- Closes the open end of a fixed planet carrier inside a drive wheel, and carries the outer of the wheel's two main bearings.
- Datum: tops of the carrier's three posts; z points away from them.
- Posts: a common pilot of 27.98 mm rises 5 mm. M6 threads lie on a 46 mm circle at 30, 150 and 270°.
- Planet pins: 10 mm, on a 42 mm circle at 90, 210 and 330°, ending at z 4.8. They are less exactly placed than the pilot.
- Bearing: 70 mm bore, z 0.3 to 10.3, slid on by hand. Its inner ring, 76 mm over the shoulder, must be pressed inward, to take out the bearings' play, through a shim 0.4 to 0.9 mm thick, nominally 0.5 mm.
- A 60 mm disc turns at z 7.3 to 12.3, and a 20 mm gear passes through the centre. Other gears start at z 12.8.
- Radial load from the bearing: 1.3 kN.
- Runs in grease; 400 a year.

The bearing has to run true to the carrier, so the 28 mm bore on the posts' pilot does the centring. It is ground in one holding with the 69.98 mm bearing seat. The pins get 10.05 mm holes and only set the angle; tight holes would fight the pilot.

The part is turned from 42CrMo4 as a shallow cup, 12.3 mm high. Its web is 6.3 mm thick. Above that, a 62 mm recess lets the 60 mm disc turn with 1 mm of room around and below it, and leaves a 4 mm wall under the bearing.

Three M6 button-head screws hold it. Their counterbores are 3.3 mm deep, so the heads end flush under the disc, with 3 mm of steel beneath them.

A lip 75 mm across and 1.5 mm thick presses the shim on the inner ring, and stays inside that ring's 76 mm shoulder.

The part in OpenSCAD (millimetres):

```openscad
// Bridge.

$fn = 192;
eps = 0.01;

EDGE = 0.5;  // broken edges
FINE_EDGE = 0.3;
G6 = 0.02;  // the clearance of a ground sliding fit, off the shaft
CLEAR_M6 = 6.6;
COUNTERBORE_M6 = 11;
BLOCK_T = 45;
RECESS_DEPTH = 18.5;
MODULE = 1;
SUN_TEETH = 18;
PLANET_TEETH = 24;
PLANETS = 3;
SECOND_FACE = 18;
PIN_CIRCLE = MODULE * (SUN_TEETH + PLANET_TEETH);
MAIN_BEARING = [70, 90, 10];  // 6814
MAIN_SEAT_D = MAIN_BEARING[0] - G6;  // the inner rings stand still under the load, and slide on by hand
LIP_SEAL = [75, 90, 8];
PLANET_WASHER = [10.1, 16, 0.5];
BEARING_SHIM = [MAIN_BEARING[0] + 0.2, LIP_SEAL[0], 0.5];  // picked from 0.4 to 0.9 thick to take out the main bearings' play
PLANET_FLOAT = 0.2;
U_SPINDLE = BLOCK_T / 2 - RECESS_DEPTH;
SPINDLE_FLANGE_T = 8;
U_HUB = U_SPINDLE + SPINDLE_FLANGE_T + 1;
U_REAR_BEARING = U_HUB + LIP_SEAL[2] + 0.5;
U_SECOND = U_REAR_BEARING + MAIN_BEARING[2] + 1;
U_FRONT_BEARING = U_SECOND + SECOND_FACE + 1;
U_SHIM = U_FRONT_BEARING + MAIN_BEARING[2];
U_LIP = U_SHIM + BEARING_SHIM[2];
U_BRIDGE = U_SECOND + SECOND_FACE + PLANET_WASHER[2] + PLANET_FLOAT;
POST_SCREW_CIRCLE = 46;
POST_ANGLE = 30;
BRIDGE_BORE = 28;
BRIDGE_PIN_HOLE = 10.05;
BRIDGE_WEB = 6.3;
BRIDGE_RECESS_D = 62;
BRIDGE_LIP_T = 1.5;
BRIDGE_COUNTERBORE_DEPTH = 3.3;

// The sketch that the bridge is revolved from, measured from its own back face.
module half_section() {
    bore_r = BRIDGE_BORE / 2;
    seat_r = MAIN_SEAT_D / 2;
    lip_r = BEARING_SHIM[1] / 2;
    recess_r = BRIDGE_RECESS_D / 2;
    lip_z = U_LIP - U_BRIDGE;
    top_z = lip_z + BRIDGE_LIP_T;

    polygon([
        [bore_r, EDGE], [bore_r + EDGE, 0],
        [seat_r - EDGE, 0], [seat_r, EDGE],
        [seat_r, lip_z],
        [lip_r, lip_z],
        [lip_r, top_z - FINE_EDGE], [lip_r - FINE_EDGE, top_z],
        [recess_r + EDGE, top_z], [recess_r, top_z - EDGE],
        [recess_r, BRIDGE_WEB],
        [bore_r + EDGE, BRIDGE_WEB], [bore_r, BRIDGE_WEB - EDGE]
    ]);
}

// A hole up through the web from z = 0, with a chamfered mouth.
module bore(diameter, depth, lead_in = EDGE) {
    translate([0, 0, -eps]) {
        cylinder(d = diameter, h = depth + 2 * eps);
        cylinder(r1 = diameter / 2 + lead_in + eps, r2 = diameter / 2, h = lead_in + eps);
    }
}

module counterbored_hole() {
    translate([0, 0, -eps])
        cylinder(d = CLEAR_M6, h = BRIDGE_WEB + 2 * eps);
    translate([0, 0, BRIDGE_WEB - BRIDGE_COUNTERBORE_DEPTH])
        cylinder(d = COUNTERBORE_M6, h = BRIDGE_COUNTERBORE_DEPTH + eps);
}

module polar(radius, count, start) {
    for (i = [0 : count - 1])
        rotate([0, 0, start + i * 360 / count])
            translate([radius, 0, 0])
                children();
}

module bridge() {
    difference() {
        rotate_extrude() half_section();
        polar(POST_SCREW_CIRCLE / 2, PLANETS, POST_ANGLE)
            counterbored_hole();
        polar(PIN_CIRCLE / 2, PLANETS, 90)
            bore(BRIDGE_PIN_HOLE, BRIDGE_WEB, FINE_EDGE);
    }
}

bridge();
```
